Each digit of an air-driven glove can be shut off by a small quarter-turn valve in its tube, and this part is the valve's housing. It joins two silicone tubes of 4 mm bore in one line, at z = 0. It takes a plug whose taper is 7 degrees a side and 5.2 mm in diameter at z = 0, touching from z = -2.5 to 2.5, with a 2 mm cross hole. Under the plug's handle, at z = 6.1, a bar 8.7 mm long, 1.8 mm wide and 2.6 mm deep must be stopped at 0 and 90 degrees. A spring of 5.6 mm outside diameter pulls the plug down; it pushes between the housing and a keeper at z = -6.5. Pressure runs from -80 to 120 kPa, with a 160 kPa proof test. The yearly need is 100,000.

The seal is the taper itself, so its surface decides the process. The body is moulded upright in ABS on a polished taper pin, and no parting line crosses the seat. A pin through each barb forms the air passage, 1.8 mm wide inside and 2 mm at the mouth.

The barrel is 9 mm in diameter, which leaves at least 1.3 mm of wall round the seat and round the spring's room below. That room is 5.9 mm wide, and the step up to the seat is the spring's shoulder. With the plug shut, about 2 mm of closed taper separates its hole from each port.

The barbs are 7 mm long with a 4.8 mm crest, which stretches the 4 mm tube by a fifth.

Two notches in the rim, 2.6 mm deep, let the plug's bar swing through a quarter turn. The taper stays open 0.6 mm above its nominal top, so that the plug can settle or ride high without bottoming.

The part in FreeCAD (millimetres):

```python
"""Valve body. A barrel between two barbs, with the spring's room under its seat; two notches in its rim give the plug a quarter turn."""

import math
import FreeCAD as App
import Part
from FreeCAD import Vector

TUBE_BORE = 4
BARB, BARB_RISE, AIR_BORE = 7, 0.4, 2
BARREL, BARREL_BOTTOM, BARREL_TOP = 9, -5.9, 5.5
VALVE_FLOAT = 0.6
STEM, STEM_TAPER, SEAT_BOTTOM, SEAT_TOP, LUG_WIDTH, LUG_DEPTH = 5.2, 7, -2.8, 2.9, 1.8, 2.6
SPRING_D = 5.6
DRAFT = 1
SLOPE = math.tan(math.radians(DRAFT))


def turned(profile, at=App.Placement()):
    """A profile (radius, z) revolved about the z axis of a place."""
    points = [Vector(r, 0, z) for r, z in profile]
    face = Part.Face(Part.makePolygon(points + points[:1]))
    part = face.revolve(Vector(0, 0, 0), Vector(0, 0, 1), 360)
    return part.transformed(at.toMatrix())


def peg(x, y, root, tip, d, draft=DRAFT):
    """A drafted round peg, of diameter d at its tip."""
    flare = abs(tip - root) * math.tan(math.radians(draft))
    return turned([(0, root), (d / 2 + flare, root), (d / 2, tip), (0, tip)], App.Placement(Vector(x, y, 0), App.Rotation()))


def pointing(at, way):
    return App.Placement(Vector(*at), App.Rotation(Vector(0, 0, 1), Vector(*way)))


def barb(at, way, bore=TUBE_BORE, length=BARB, root=1):
    """A hose barb for a tube of that bore; it starts root inside what carries it."""
    shank = bore / 2 + 0.05
    return turned([(0, -root), (shank, -root), (shank, length - 3), (bore / 2 + BARB_RISE, length - 2.7), (bore / 2 - 0.02, length), (0, length)], pointing(at, way))


def airway(at, way, length, d=AIR_BORE):
    """A cored passage that widens toward its mouth."""
    return turned([(0, 0), (d / 2 - length * SLOPE / 2, 0), (d / 2, length), (0, length)], pointing(at, way))


VALVE_END = BARREL / 2 + BARB


def cock(z):
    """A point (radius, z) on the taper that the plug and its barrel share."""
    return (STEM / 2 + z * math.tan(math.radians(STEM_TAPER)), z)


def valve_bore():
    """The plug's seat, and above it a clear mouth with a lead-in."""
    mouth = cock(SEAT_TOP + VALVE_FLOAT)[0]
    return turned([(0, SEAT_BOTTOM), cock(SEAT_BOTTOM), cock(SEAT_TOP + VALVE_FLOAT), (mouth + 0.03, BARREL_TOP - 0.3), (mouth + 0.25, BARREL_TOP), (0, BARREL_TOP)])


body = turned([(0, BARREL_BOTTOM), (BARREL / 2 - 0.15, BARREL_BOTTOM), (BARREL / 2, 0), (BARREL / 2 - 0.15, BARREL_TOP), (0, BARREL_TOP)])
for side in (-1, 1):
    body = body.fuse(barb((side * BARREL / 2, 0, 0), (side, 0, 0)))
for side in (-1, 1):
    body = body.cut(airway((0, 0, 0), (side, 0, 0), VALVE_END))
body = body.cut(valve_bore())
body = body.cut(peg(0, 0, BARREL_BOTTOM, SEAT_BOTTOM, SPRING_D + 0.3))
notch = Part.makeBox(BARREL, BARREL, LUG_DEPTH, Vector(-LUG_WIDTH / 2 - 0.02, -LUG_WIDTH / 2 - 0.02, BARREL_TOP - LUG_DEPTH))
for angle in (0, 180):
    body = body.cut(notch.rotated(Vector(0, 0, 0), Vector(0, 0, 1), angle))

result = body.removeSplitter()
Part.show(result)
```
